A light cover for the rear corners of a rental warehouse vehicle, so that its state shows from behind and from the side. 600 a year.

Datum: the lamp's axis on top of a 5 thick steel deck; x points to the rear.
- The lamp is a three-colour LED unit, 29 in diameter and 14 high.
- The deck has two 4.5 holes, 32 to either side of the axis, for 4.2 x 16 tapping screws from below.
- The deck is flat to x = 30, then bends down; the vehicle ends at x = 48.
- A hood stands 34 ahead of the axis, from 55 above the deck upward.
- The vehicle's side is 45 from the axis.
- It gets bumped by loads and wiped with cleaners.

A small lamp must light a cover that is seen from two sides, so the material has to scatter light and survive knocks. Opal polycarbonate does both. It bears neutral soap, but alkaline cleaners and solvents crack it, first round the tapping screws, so a label by the cover and the manual must rule these out. The hollow shape with screw bosses suits moulding, and 600 a year can carry a simple tool.

The cover stands 125 above the deck and is 60 wide, with a wall of 2.5. Its back slopes forward from 44 behind the axis at the foot to 10 at the top. Front and sides lean by 1 degree to leave the mould, and the upper edges are rounded. A slightly wider plinth, 18 high, runs round the foot.

Behind x = 30 the deck falls away with a radius of 18. A flat foot would leave a slot under the back, 4.2 high at the wall's inner face and 7.8 at the plinth's edge, which lets dirt and cleaner in to the lamp. So the back and the sides follow the bend at a gap of 0.5, which takes the rear edge 7.1 below the top of the deck; the tool's parting follows the same curve. The upper rear corner of the room inside lies 8.2 behind the axis, which keeps the wall of the sloping back between 2.4 and 2.5. With the corner at 6.75, this wall would grow to 3.8 near the top, which dims the face seen from behind and invites sink marks.

The screws come from below, so no heads show. Their bosses stand outside the wall, which leaves the room round the lamp clear and the lit faces free of thick spots above 18. Each has a 3.4 hole, 12 deep; the screw reaches 11 into it past the deck. The gate is at the front edge, which faces the hood.

The model, in CadQuery:

```python
"""Status lens."""

from math import radians, tan
import cadquery as cq

moulded_t = 2.5
tail_x = 88
tail_r = 18
light_at, light_w, light_h, light_screw, light_plinth = (40, 255), 60, 125, 32, 18
light_gap, light_drop = 0.5, 8  # gap over the deck's bend, and how far down the walls are drawn before the bend trims them
both = (-1, 1)


def patch(x0, x1, y0, y1, z, height, r):
    """A block with rounded corners, drafted by a degree."""
    return (
        cq.Workplane("XY", origin=((x0 + x1) / 2, (y0 + y1) / 2, z))
        .sketch()
        .rect(x1 - x0, y1 - y0)
        .vertices()
        .fillet(r)
        .finalize()
        .extrude(height, taper=1)
    )


def lens_body(wall):
    """The lens's outside, or with wall its room."""
    rear, half, lean = tail_x - tail_r - light_at[0] + 14, light_w / 2 - wall, light_h * tan(radians(1))
    flare = light_drop * tan(radians(1))  # the walls go on leaning below the deck's top
    shoulder = (rear - wall - 0.5, 25)
    top_rear = (10 - 0.72 * wall, light_h - wall)
    top_front = (wall + lean - 26, light_h - wall)

    body = (
        cq.Workplane("XZ", origin=(0, half + 1, 0))
        .polyline([(wall - 26 - flare, -light_drop), (rear - wall + flare, -light_drop), shoulder, top_rear, top_front])
        .close()
        .extrude(2 * (half + 1))
    )
    for (x, z), r in ((shoulder, 20), (top_rear, 8), (top_front, 6)):
        body = body.edges(cq.selectors.NearestToPointSelector((x, 0, z))).fillet(r - wall)

    sides = (
        cq.Workplane("YZ", origin=(-rear - 1, 0, 0))
        .polyline([(-half - flare, -light_drop), (half + flare, -light_drop), (half - lean, light_h), (lean - half, light_h)])
        .close()
        .extrude(2 * (rear + 1))
    )
    body = (
        body.intersect(sides)
        .edges()
        .filter(lambda e: abs(e.Center().y) > 1 and e.Center().z > 1)
        .fillet(4 - wall)
    )
    if not wall:
        body = body.union(
            patch(-26.8 - flare, rear + 0.8 + flare, -half - 0.8 - flare, half + 0.8 + flare, -light_drop, light_drop + light_plinth, 4.8 + flare)
        )
        for s in both:  # screw bosses outside the wall
            body = body.union(patch(-4.4, 4.4, *sorted((s * (half - 2), s * (light_screw + 4.4))), 0, 14, 2))
    return body


outside, room = lens_body(0), lens_body(moulded_t)

# the deck: the foot stands on its flat, and the back and sides follow its bend
edge = tail_x - light_at[0] + light_gap
deck = (
    cq.Workplane("XZ", origin=(0, light_w, 0))
    .polyline([(-light_w, -light_w), (edge, -light_w), (edge, light_gap), (-light_w, light_gap)])
    .close()
    .extrude(2 * light_w)
    .edges(">X and >Z")
    .fillet(tail_r + light_gap)
    .cut(cq.Workplane("XY").box(3 * light_w, 3 * light_w, light_gap + 1, centered=(True, True, False)))
)

screws = (
    cq.Workplane("XY")
    .pushPoints([(0, s * light_screw) for s in both])
    .circle(3.4 / 2)
    .extrude(12, taper=0.6)
)

result = outside.cut(room).cut(deck).cut(screws)
```
